Runner under the landing legs of an 89 kg unmanned helicopter. Measure x aft from the masts, heights from the runner's axis.

- Two legs stand on it, at x = −245 and 80. Each ends in a fork for a 25.4 mm round runner, with an M6 bolt across at axis height.
- Hard landing: 660 N down through each leg. The ground may touch only midway between them.
- The flat part on the ground should be at least 700 mm long, so that the machine doesn't rock.
- Lands and slides on rough grass, forward or backward. Tufts and stones up to 100 mm must pass under its ends.
- Rain and mud. A plastic plug, pushed into the bore, closes each end.
- Two per machine, 40 a year.

The forks ask for a 25.4 mm round, and tube is the lightest way to fill them. If the ground touches only midway between the legs, 660 N × 162 mm = 107 Nm. A 2.1 mm wall gives 828 mm³, so 129 MPa, about half of what 6061-T6 bears.

The tube is bent cold, in its hard state. That works without losing strength only on generous radii: 150 mm at the front and 102 mm, four diameters, at the back. Bending soft tube would mean heat treating a piece over a metre long.

The straight part is 776 mm long. The front turns up by 75° and the back by 92°, and both ends rise to more than 140 mm, so the machine can slide either way.

The two 6.2 mm bolt holes go through sideways, at the height of the axis, where bending puts no stress in the tube.

The model, in build123d:

```python
"""Skid."""

import math
from collections import namedtuple
from build123d import *

TUBE_D = 25.4
TUBE_WALL = 2.1
BEND_R = 102  # four diameters, so that the skid is bent cold from T6 tube and keeps its strength
Y = Vector(0, 1, 0)
FRONT_BOW_X = -200
REAR_BOW_X = 35
SKID_X = (-475, 301)
SKID_FRONT_R = 150
SKID_TURNS = (75, 92)
SKID_TIPS = (36, 38)
LEG_RAKE = 45
LEGS_X = (FRONT_BOW_X - LEG_RAKE, REAR_BOW_X + LEG_RAKE)
SKID_BOLT_HOLE = 6.2
Hole = namedtuple("Hole", "at along d depth kind pitch")


def plain(at, along, d, depth):
    return Hole(Vector(at), Vector(along), d, depth, "plain", 0)


def drill_depth(hole):
    return hole.depth + 2 * hole.pitch * (hole.kind == "blind")


def drilled(holes):
    """Cuts a table of holes in the part that is being built."""
    cutters = [Solid.make_cylinder(h.d / 2, h.depth, Plane(h.at, z_dir=h.along)) for h in holes]
    add(cutters, mode=Mode.SUBTRACT)
    cores = [Solid.make_cylinder((h.d - h.pitch) / 2, drill_depth(h), Plane(h.at, z_dir=h.along)) for h in holes if h.kind == "blind"]
    if cores:
        add(cores, mode=Mode.SUBTRACT)


def bent_tube(corners, wall):
    """A tube through points (x, y, z, bend radius)."""
    points, edges = [Vector(*c[:3]) for c in corners], []
    start = points[0]
    for before, here, after, corner in zip(points, points[1:], points[2:], corners[1:]):
        a, b = (before - here).normalized(), (after - here).normalized()
        half, r = math.radians(a.get_angle(b)) / 2, corner[3]
        arc = here + a * (r / math.tan(half)), here + (a + b).normalized() * (r / math.sin(half) - r), here + b * (r / math.tan(half))
        edges += [Edge.make_line(start, arc[0]), Edge.make_three_point_arc(*arc)]
        start = arc[2]
    with BuildPart(mode=Mode.PRIVATE) as tube:
        with BuildSketch(Plane(points[0], z_dir=points[1] - points[0])):
            Circle(TUBE_D / 2)
            Circle(TUBE_D / 2 - wall, mode=Mode.SUBTRACT)
        sweep(path=Wire([*edges, Edge.make_line(start, points[-1])]))
    return tube.part


def skid_end(way, x, radius, turn, straight):
    leg, a = radius * math.tan(math.radians(turn / 2)), math.radians(turn)
    return [(x + way * leg, 0, 0, radius), (x + way * (leg + (leg + straight) * math.cos(a)), 0, (leg + straight) * math.sin(a))]


SKID_PATH = skid_end(-1, SKID_X[0], SKID_FRONT_R, SKID_TURNS[0], SKID_TIPS[0])[::-1] + skid_end(1, SKID_X[1], BEND_R, SKID_TURNS[1], SKID_TIPS[1])
SKID_HOLES = [plain((x, TUBE_D / 2, 0), -Y, SKID_BOLT_HOLE, TUBE_D) for x in LEGS_X]  # crosswise, where the tube's bending stress is nil

with BuildPart() as skid:
    add(bent_tube(SKID_PATH, TUBE_WALL))
    drilled(SKID_HOLES)

result = skid.part
```
